At the elbow of a welding robot, a thick conduit brings in all cables and an air hose. They must turn from the conduit into a window in the housing, under a cover that you design. Datum: the conduit's centre, x and y in mm, heights from the housing's flat pad.

- Pad: x −102.1 to 66.1, y −54.1 to 96.1. Window: x −76 to −8, y −21 to 73. M6 threads at (51, −41), (51, 84) and (−44, −43).
- Conduit: its flange lies at height 59, with four M4 screws on 56 × 50; clear bore 33.
- Air outlet M10×1 at (25, 57): a plug 8 long outside, a hose elbow with a 6 mm thread inside.
- Keep a spot at (−21, 57) for a signal socket with four screws on 34 × 34.

The cable bundle is 29 mm thick. The conduit tugs as the arm moves; spatter flies. 300 a year.

What is wanted is a hollow box that stands up to conduit pull and hot spatter, with threads in its roof. Sand-cast A356 gives thick spots where threads need them and thin walls elsewhere, without a costly tool.

The foot is 166 × 150 mm, 0.2 to 2 mm inside the pad. The block stands 59 mm high and narrows to 122 × 146 mm at the top. The long slope lies over the far side of the window, where the cables have already turned down. Walls and roof are about 8 mm, so the flange's M4 threads get 8 mm of metal, and the 38 mm inlet is wider than the conduit's bore.

Three screw columns end 38 mm above the pad, in notches open to the outside. For the air port, a boss gives 17 mm of thread: 8 for the plug and 6 for the elbow leave 3 between them. A shallow round recess with four drill marks shows where the socket can be cut in later.

CAD program (FreeCAD, mm):

```python
"""Entry block. The conduit's centre is at x = 160, y = 207; z = 0 is the pad, and z runs up from it."""

import math
import FreeCAD as App
import Part
from FreeCAD import Vector

STOCK = 3  # on the machined faces of castings
DRAFT = 1.5
CLEAR = {3: 3.4, 4: 4.5, 5: 5.5, 6: 6.6, 8: 9, 10: 11, 12: 13.5, 14: 15.5}
UP = Vector(0, 0, 1)


def grid(width, height, x=0, y=0):
    return [(x + i * width / 2, y + j * height / 2) for i, j in ((-1, -1), (1, -1), (1, 1), (-1, 1))]


def box(x0, x1, y0, y1, r, z):
    """A rectangle with round corners, as a wire at height z."""
    m = r * (1 - math.sqrt(0.5))
    arcs = [
        [(x0, y0 + r), (x0 + m, y0 + m), (x0 + r, y0)],
        [(x1 - r, y0), (x1 - m, y0 + m), (x1, y0 + r)],
        [(x1, y1 - r), (x1 - m, y1 - m), (x1 - r, y1)],
        [(x0 + r, y1), (x0 + m, y1 - m), (x0, y1 - r)],
    ]
    arcs = [[Vector(x, y, z) for x, y in arc] for arc in arcs]
    edges = []
    for arc, after in zip(arcs, arcs[1:] + arcs[:1]):
        edges.append(Part.Arc(*arc).toShape())
        edges.append(Part.LineSegment(arc[2], after[0]).toShape())
    return Part.Wire(edges)


def notch(spot, angle, width, length, z, height):
    """A slot that runs out from a screw's place."""
    r = width / 2
    end = length - r
    wire = Part.Wire([
        Part.Arc(Vector(0, r, 0), Vector(-r, 0, 0), Vector(0, -r, 0)).toShape(),
        Part.LineSegment(Vector(0, -r, 0), Vector(end, -r, 0)).toShape(),
        Part.Arc(Vector(end, -r, 0), Vector(length, 0, 0), Vector(end, r, 0)).toShape(),
        Part.LineSegment(Vector(end, r, 0), Vector(0, r, 0)).toShape(),
    ])
    slot = Part.Face(wire).extrude(Vector(0, 0, height))
    slot.rotate(Vector(0, 0, 0), UP, angle)
    slot.translate(Vector(spot[0], spot[1], z))
    return slot


def posts(spots, d, z0, z1):
    return [Part.makeCylinder(d / 2, z1 - z0, Vector(x, y, z0)) for x, y in spots]


def boss(spot, d, z, height, draft, angle=0):
    """A boss that widens upwards; its seam lies at the given angle."""
    foot = Vector(spot[0], spot[1], z)
    cone = Part.makeCone(d / 2, d / 2 + height * math.tan(math.radians(draft)), height, foot)
    cone.rotate(foot, UP, angle)
    return cone


def fillet_top(shape, z, r):
    edges = [e for e in shape.Edges if all(abs(v.Z - z) < 1e-4 for v in e.Vertexes)]
    return shape.makeFillet(r, edges)


AIR_THREAD = (10, 1)
ENTRY_SCREWS = [(211, 166), (211, 291), (116, 164)]
NOTCH_ANGLES = (-45, 45, -90)
ENTRY_H, ENTRY_WALL, ENTRY_SEAT = 59, 8, 38
INLET, INLET_BORE, INLET_HOLES = (160, 207), 38, grid(56, 50, 160, 207)
SIGNAL_PAD, AIR_OUTLET = (139, 264), [(185, 264)]

# entry outside
outside = Part.makeLoft([box(58, 226, 153, 303, 12, -STOCK), box(95, 217, 155, 301, 12, ENTRY_H)], True, True)
outside = fillet_top(outside, ENTRY_H, 5)

# room, with the bosses left standing in it
ceiling = ENTRY_H - ENTRY_WALL
room = Part.makeLoft([box(66, 218, 161, 295, 8, -STOCK), box(100, 210, 163, 293, 8, ceiling)], True, True)
room = fillet_top(room, ceiling, 3)
for spot, angle in zip(ENTRY_SCREWS, NOTCH_ANGLES):
    room = room.cut(boss(spot, 22, -STOCK, ENTRY_H + STOCK, DRAFT, angle))
for spot in AIR_OUTLET:
    room = room.cut(boss(spot, 20, ENTRY_H - 20 - STOCK, 20, 5))

casting = outside.cut(room)

# joint face
cuts = [Part.makeBox(180, 162, STOCK, Vector(52, 147, -STOCK))]
# screw holes
cuts += posts(ENTRY_SCREWS, CLEAR[6], 0, ENTRY_SEAT + 1)
# screw notches
cuts += [notch(spot, angle, 15, 26, ENTRY_SEAT, ENTRY_H - ENTRY_SEAT + 0.5) for spot, angle in zip(ENTRY_SCREWS, NOTCH_ANGLES)]
# cable inlet
cuts += posts([INLET], INLET_BORE, ENTRY_H - ENTRY_WALL - 1, ENTRY_H + 0.5)
# conduit flange screws
cuts += posts(INLET_HOLES, 4, ENTRY_H - ENTRY_WALL, ENTRY_H)
# blank for a signal socket
cuts += posts([SIGNAL_PAD], 36, ENTRY_H - 2, ENTRY_H + 0.5)
# marks for its screws
cuts += posts(grid(34, 34, *SIGNAL_PAD), 2.5, ENTRY_H - 2, ENTRY_H)
# seat of the air plug
cuts += posts(AIR_OUTLET, 19, ENTRY_H - 3, ENTRY_H + 0.5)
# air outlet
cuts += posts(AIR_OUTLET, AIR_THREAD[0], ENTRY_H - 3 - 17, ENTRY_H - 3)
# seat of the air fitting
cuts += posts(AIR_OUTLET, 22, ENTRY_H - 20 - STOCK, ENTRY_H - 20)

part = casting
for cut in cuts:
    part = part.cut(cut)

result = part
Part.show(result)
```
